A control cabinet of 2 mm sheet, 600 mm wide, hangs on the end of a machine bed. With contents it weighs about 50 kg, centred some 160 mm out from the bed. Its thin back wall needs help. Coordinates: y across, z above the floor.

- Cabinet outside: y = −365 to 235, floor at z = 325. Inside bend radius 2.5 mm.
- The bed's end plate reaches up to z = 590 and takes four M8 screws at y = −196 and 50, z = 370 and 565.
- A gearbox flange of 115 mm passes through at (−110, 505).
- An earth screw on the bed at (40, 465) must be reachable with lug and screwdriver.
- The cabinet itself needs an M4 earth point near (130, 500).
- 40 a year.

The cabinet pulls at its upper screws: 50 kg × 9.81 × 0.16 m = 78 N·m, over 195 mm of height, is 200 N a screw. A 2 mm wall would dish around the heads and let the cabinet nod.

I weld a 5 mm S235 plate inside the back wall. It is 590 × 260 mm, nearly the full width, so the load comes in from the side walls and not just from the sheet near the screws. At the sides it stops 5 mm inside the cabinet's outer faces, or 3 mm from the inner ones, and so clears the 2.5 mm bends. Its top ends level with the bed's end plate; above that there is nothing to press against.

Laser cutting also makes the 120 mm hole for the gearbox, 2.5 mm clear all round, and a 70 mm hole for fingers and lug at the bed's earth screw. The cabinet's own M4 earth thread goes into this plate, since 2 mm sheet holds too few turns.

The model, in CadQuery:

```python
"""Cabinet doubler, drawn flat: x is the cabinet's y, y its height z above the floor; the thickness runs along the program's z."""

import cadquery as cq

CLEAR = {3: 3.4, 4: 4.5, 5: 5.5, 6: 6.6, 8: 9, 10: 11}  # ISO 273, medium
AXIS_Z = 950
BED_Y = -110
BED_TOP = 525
BEAM_H = 200
BED_UNDER = BED_TOP - BEAM_H
END_TOP = 590
LINE_DROP = 445
LINE_Z = AXIS_Z - LINE_DROP
CABINET_Y = -65
CABINET_W = 600
CABINET_SCREWS = [(y, z) for y in (-196, 50) for z in (370, 565)]
REDUCER_WAY, DOUBLER_T, DOUBLER_INSET = 120, 5, 5
SHELL_EARTH = (130, 500)
BED_EARTH = (40, 465)
BED_EARTH_WAY = 70


half = CABINET_W / 2 - DOUBLER_INSET
bottom = BED_UNDER + DOUBLER_INSET

plate = (
    cq.Workplane("XY")
    .box(2 * half, END_TOP - bottom, DOUBLER_T, centered=False)
    .translate((CABINET_Y - half, bottom, 0))
    .edges("|Z")
    .fillet(5)
    .faces(">Z")
    .workplane(origin=(0, 0, 0))
    .pushPoints([(BED_Y, LINE_Z)])
    .hole(REDUCER_WAY)
    .pushPoints([BED_EARTH])
    .hole(BED_EARTH_WAY)
    .pushPoints(CABINET_SCREWS)
    .hole(CLEAR[8])
    .pushPoints([SHELL_EARTH])
    .hole(4)
)

result = plate
```
